Road spray must be kept out of a relay at the joint between its moulded flange, 59 × 37 mm, and a steel cover, 58 × 35.6 mm, raised within 16.8 mm of its centre, with ears that bend up from y = ±17 mm between x = ±14.3 mm, which close to a fixed gap of 1 mm. Measured from the common centre, a steel can 30.4 mm across stands up through the joint in a round bore, 31.2 mm across at the flange's face, an opening in the flange reaches from x = −27.5 to 21.8 mm between y = ±10.8 mm and must be covered, and four hard stops 5.4 mm wide fill the gap at x = ±19.6 mm from y = ±16.2 mm outward. The air is at −30 to 60 °C, the joint is never immersed, and 200,000 are needed each year.

A fixed gap and light sealing duty suit a soft sheet: closed-cell NBR sponge, 1.5 mm thick, which the 1 mm gap squeezes by a third. It is cut flat with a steel-rule die, so its corners are rounded, by 0.5 mm at the tightest.

The outline is 58 × 35 mm, with a 30.8 mm hole that clears the can by 0.2 mm all round. At 35 mm wide, only 2.1 mm of sponge would remain on each side of the can. The outline therefore swells there to y = ±18.5 mm, which leaves 3.1 mm. Of this, 2.9 mm lies on the flange and 0.2 mm overhangs the can's bore, though the cover's bends leave only a narrow band of it fully squeezed.

Four notches go round the hard stops, with 0.3 mm to spare at each side and 0.2 mm at the end. No sponge is then trapped on a stop, where it would hold the cover up. The rest of the sheet is left whole and covers the opening beyond the can.

The model, in OpenSCAD:

```openscad
// Gasket.

$fn = 96;

COVER_L = 58;
COVER_R = 3.5;
TAB_X = 19.6;
TAB_W = 5.4;
GASKET_T = 1.5;
GASKET_W = 35;
GASKET_HOLE = 30.8;
GASKET_WEB = 3.1;
STOP_Y = 16.2;
eps = 0.01;

// The gasket's outline as [x, y, radius]: notched round the lands, and wider beside the can.
function gasket_corners() =
    let (
        side = GASKET_W / 2,
        notch = STOP_Y - 0.2,
        half = TAB_W / 2 + 0.3,
        quarter = [
            [COVER_L / 2, side, COVER_R],
            [TAB_X + half, side, 0.5],
            [TAB_X + half, notch, 0.5],
            [TAB_X - half, notch, 0.5],
            [TAB_X - half, side, 0.5],
            [7, side, 3],
            [3, GASKET_HOLE / 2 + GASKET_WEB, 3]
        ],
        upper = concat(quarter, [for (i = [len(quarter) - 1 : -1 : 0])
            [-quarter[i][0], quarter[i][1], quarter[i][2]]])
    )
    concat(upper, [for (c = upper) [-c[0], -c[1], c[2]]]);

function xy(c) = [c[0], c[1]];
function unit(v) = v / norm(v);

// Arc of radius r that rounds corner p between its neighbours a and b.
function corner_arc(a, p, b, r) =
    let (
        u = unit(a - p),
        v = unit(b - p),
        angle = acos(u * v),
        centre = p + unit(u + v) * r / sin(angle / 2),
        first = p + u * r / tan(angle / 2) - centre,
        start = atan2(first[1], first[0]),
        sweep = sign(cross(v, u)) * (180 - angle),
        steps = max(2, ceil($fn * abs(sweep) / 360))
    )
    [for (i = [0 : steps])
        centre + r * [cos(start + sweep * i / steps), sin(start + sweep * i / steps)]];

module rounded_polygon(corners) {
    n = len(corners);
    polygon([for (i = [0 : n - 1])
        each corner_arc(xy(corners[(i + n - 1) % n]), xy(corners[i]),
                        xy(corners[(i + 1) % n]), corners[i][2])]);
}

module gasket() {
    difference() {
        linear_extrude(GASKET_T)
            rounded_polygon(gasket_corners());
        translate([0, 0, -eps])
            cylinder(d = GASKET_HOLE, h = GASKET_T + 2 * eps);
    }
}

gasket();
```
